A status lamp shines through a window in a drone controller's cast case, under a clear plastic cover. Water must not get in round the cover.

- Window: 6 x 29.6 mm with 1.5 mm corners.
- Round it the case has a recess of 13 x 36.6 mm, 0.8 mm deep.
- The cover bears on the case's face and spans the recess. It is stiff, and hollow over the window, so it presses on a land only 1.3 to 2.5 mm wide near the recess's edge.
- Two M2.5 screws hold the cover, 41 mm apart, outside the recess.
- Pressure washing to IPX6, sun, -40 to 65 C.
- A product has two controllers: 1,000 pieces a year.

The cover is stiff and its screws are close to the seal, so solid silicone can be used here. It stands sun and cold, and keeps its shape on a land as narrow as 1.3 mm.

The ring is 1 mm thick in a recess of 0.8 mm. When the cover meets the case, the ring is squeezed by a fifth, and the metal stops the screws from crushing it further.

Outside it measures 12.4 x 36 mm. That leaves 0.3 mm all round, into which the squeezed rubber can spread. The hole matches the window at 6 x 29.6 mm, so no rubber shades the lamp. The band between is 3.2 mm wide, enough to handle without tearing. It is die-cut from sheet.

The model, in FreeCAD:

```python
"""Lamp gasket."""

import FreeCAD as App
import Part
from FreeCAD import Vector

LAMP_WINDOW = (6, 29.6)
LAMP_SEAL = (12.4, 36)
LAMP_GASKET_T = 1


def centred(length, width, radius):
    """A plate centred on the origin, with round corners."""
    plate = Part.makeBox(length, width, LAMP_GASKET_T, Vector(-length / 2, -width / 2, 0))
    corners = [e for e in plate.Edges if e.BoundBox.ZLength > LAMP_GASKET_T / 2]
    return plate.makeFillet(radius, corners)


gasket = centred(*LAMP_SEAL, 2).cut(centred(*LAMP_WINDOW, 1.5))

result = gasket
Part.show(result)
```
